- Protects the lens of a 1080p camera on a toy drone from dust and fingers. A second one fills a matching opening with no camera behind it.
- Seat: a 4.6 mm hole with a flat ledge around it, inside a ring 6.8 mm wide at the ledge. The ring stands 0.6 mm above the ledge.
- The camera's lens begins 2.1 mm behind the ledge, on the same axis. Its focus is fixed at the factory and must not shift.
- It is set in from the front by hand.
- Sunlight, dust and wiping; no other load.
- 200,000 a year, two in each craft.

A curved window would act as a lens and move the fixed focus, so both faces are flat and parallel across the view. Clear polycarbonate survives knocks that would crack acrylic, and a polished mould gives it optical faces without later work.

The spigot is 4.4 mm across in a 4.6 mm hole and 0.8 mm long. That centres the window and keeps it 1.3 mm clear of the lens. A 6 mm rim rests on the ledge and takes the cement, well outside the view. The spigot's end is chamfered to find its hole, and the front edge is bevelled so that it doesn't chip or catch a cloth.

The gate sits on the rim, where its mark can't appear in the picture. Polycarbonate scratches more easily than glass, which is the price of a cheap moulded pane.

The model, in FreeCAD:

```python
"""Camera window. Flat on both sides, so that it leaves the module's focus alone."""

import FreeCAD as App
import Part
from FreeCAD import Vector

LENS_D = 6
LENS_SPIGOT = 4.4


def turned(profile):
    """A body of revolution through (diameter, height) steps."""
    points = [Vector(0, 0, profile[0][1]), *(Vector(d / 2, 0, z) for d, z in profile), Vector(0, 0, profile[-1][1])]
    face = Part.Face(Part.makePolygon(points + points[:1]))
    return face.revolve(Vector(0, 0, 0), Vector(0, 0, 1), 360)


window = turned([(LENS_SPIGOT - 0.5, -0.8), (LENS_SPIGOT, -0.55), (LENS_SPIGOT, 0), (LENS_D, 0), (LENS_D, 0.5), (LENS_D - 0.8, 0.7)])

result = window
Part.show(result)
```
